Background: a small robot arm stands on a square plate above a deck. A central tube carries the plate's middle, and four of these posts carry its corners. Volume: 80 a year.

Requirements, with heights from the deck:
- Deck to plate: 226 mm, matched to the tube within 0.05 mm, or the plate bends when it is screwed down.
- Below, an M8x25 countersunk screw comes up through the 10 mm deck. Above, an M8x25 comes down through the 12 mm plate. Both are on the post's axis.
- The two front posts each take an angle bracket on their front face, with an M6 screw at 22 mm that enters by 9 mm.
- The two left posts share a tie bar on their left face, with an M5 screw at 166 mm that enters by 8 mm.
- One part should serve all four corners. Posts stand 176 mm apart.
- The arm can jerk the plate with 61 N m.

Length matters here, not strength. If the posts took the whole 61 N m alone, the worst jerk would be along a diagonal, on two posts 249 mm apart: each would see 61 / 0.249 = 245 N, or 0.3 MPa on its section.

I saw 30 mm square bar in 6063-T6 and mill both ends to 226 mm in one holding, which keeps them parallel and the length within ±0.025 mm. The tube needs the same limits, so that the two differ by 0.05 mm at most. Square bar also gives bracket and tie bar flat faces without further milling.

Each end is tapped M8, 20 mm deep, for screws that enter by 15 and 13 mm. Every post gets the M6 thread in front and the M5 thread on the left, both 14 mm deep. Some stay empty, but there is only one part to make and stock.

The M6 hole just breaks into the end of the lower M8 hole. Both screws stop short of that point.

The model, in build123d:

```python
"""Plinth post."""

from build123d import *

X, Y, Z = Vector(1, 0, 0), Vector(0, 1, 0), Vector(0, 0, 1)
CUT = Mode.SUBTRACT
FRAME_TOP = 890
DECK_T = 10
DECK_Z = FRAME_TOP + DECK_T
GUSSET_HOLE = 22
PEDESTAL_H = 226
PLINTH_POST = 30
TIE_BAR_Z = 1066


def both(size):
    return -size, size


def block(xs, ys, zs, mode=Mode.ADD):
    with Locations(tuple(sum(v) / 2 for v in (xs, ys, zs))):
        Box(*(abs(v[1] - v[0]) for v in (xs, ys, zs)), mode=mode)


def rod(d, start, way, length, mode=Mode.ADD):
    with Locations(Plane(Vector(*start), z_dir=way)):
        Cylinder(d / 2, length, align=(Align.CENTER, Align.CENTER, Align.MIN), mode=mode)


def hole(d, start, way, depth):
    rod(d, start, way, depth, CUT)


half = PLINTH_POST / 2
with BuildPart() as p:
    block(both(half), both(half), (0, PEDESTAL_H))
    hole(8, (0, 0, 0), Z, 20)
    hole(8, (0, 0, PEDESTAL_H), -Z, 20)
    hole(6, (0, -half, GUSSET_HOLE), Y, 14)
    hole(5, (-half, 0, TIE_BAR_Z - DECK_Z), X, 14)

result = p.part
```
